On the last bed section of a robot's floor track, 1,760 long, we need a ledge along the near beam. It carries the posts of the track cover, and must be ready for a gear rack if a user extends the travel.

Take x from the section's start, y from the beam's inner face toward the middle, and z from the ledge's seat. The beam's top lies at z = -64 and its foot at -224. Posts stand at x = 255, 685, 1,115 and 1,545, each with an M8 at y = 35 that may pull 4.1 kN when someone treads on the cover.

The rack would be 29 wide with its back at y = 47.2, and M8 screws at y = 58.2, every 200 from x = 180. It needs a straight seat and something to lie against. Yearly need: 120.

A ledge with a long leg to weld by is an angle, so I saw it from 130 x 75 x 12 section in S235. The leg hangs down the beam's face and laps it by 63 mm.

Welding bends the ledge, so 3 mm are faced off the top afterwards. That leaves a flange 9 thick and a leg 127 high. At a post's screw the pull acts 23 mm from the leg: 4,100 x 23 over about 60 mm of flange gives 116 MPa, half the yield.

All M8 threads go right through the 9 mm. Behind the rack's line, holes for pressed 6 mm dowels stand at x = 180, 780 and 1,380, centred at y = 44.2, so that a rack can be pushed against them. Threads and dowel holes are cut in line after facing.

CAD program (OpenSCAD, mm):

```openscad
// Short rack bearer.

$fn = 96;

eps = 0.1;
TIGHT = 0.02;

SECTION_LONG = 2400;  // the bed's welded sections, each of which fits the gantry's table whole
SECTION_SHORT = 1760;
BED_LENGTH = 5 * SECTION_LONG + SECTION_SHORT;
BEAM_W = 120;
BEAM_Y = 205;
BEAM_IN = BEAM_Y - BEAM_W / 2;
BEARER_STOCK = 3;
DATUM_PIN = 6;
BEARER_ANGLE = [130, 75, 12];
BEARER_H = BEARER_ANGLE[0] - BEARER_STOCK;
BEARER_W = BEARER_ANGLE[1];
BEARER_T = BEARER_ANGLE[2] - BEARER_STOCK;
BEARER_WEB = BEARER_ANGLE[2];
RACK_SIZE = 29;
RACK_LENGTH = 1200;
RACK_START = 1080;
RACK_HOLE_PITCH = 200;
RACK_MODULE = 3;
RACK_PITCH = 10;
PINION_TEETH = 20;
PINION_AT = [600, -40];
PINION_R = RACK_PITCH * PINION_TEETH / (2 * PI);
RACK_LINE = PINION_AT[1] - PINION_R;
RACK_BACK = RACK_LINE + RACK_MODULE - RACK_SIZE;
RACK_SCREW_Y = -15;  // from the pitch line
COVER_COUNT = 8;
COVER_LENGTH = BED_LENGTH / COVER_COUNT;  // butted lengths
NEAR_POST_BOLT = -110;
POSTS_A_COVER = 4;
POSTS = [for (k = [0 : COVER_COUNT * POSTS_A_COVER - 1]) (k + 0.5) * COVER_LENGTH / POSTS_A_COVER];  // from the bed's start

length = SECTION_SHORT;
start = BED_LENGTH - length;  // the short section is the bed's last

// Where a post stands on the section.
post_stations = [for (x = POSTS) if (x > start && x < start + length) x - start];

// Holes down through the flange, at each x along one line.
module flange_holes(d, xs, y) {
    for (x = xs)
        translate([x, y, -BEARER_T - eps])
            cylinder(d = d, h = BEARER_T + 2 * eps);
}

module bearer_taps() {
    first = (RACK_START + RACK_HOLE_PITCH / 2) % RACK_HOLE_PITCH;
    flange_holes(8, [first : RACK_HOLE_PITCH : length - 1], RACK_LINE + RACK_SCREW_Y + BEAM_IN);
    flange_holes(8, post_stations, NEAR_POST_BOLT + BEAM_IN);
}

// Two behind each length of rack.
module rack_datums() {
    pitch = RACK_LENGTH / 2;
    first = (RACK_START + pitch / 2) % pitch;
    flange_holes(DATUM_PIN - TIGHT, [first : pitch : length - 1], RACK_BACK - DATUM_PIN / 2 + BEAM_IN);
}

module angle() {
    rotate([90, 0, 90])
        linear_extrude(length)
            union() {
                translate([0, -BEARER_T]) square([BEARER_W, BEARER_T]);
                translate([0, -BEARER_H]) square([BEARER_WEB, BEARER_H]);
            }
}

difference() {
    angle();
    bearer_taps();
    rack_datums();
}
```
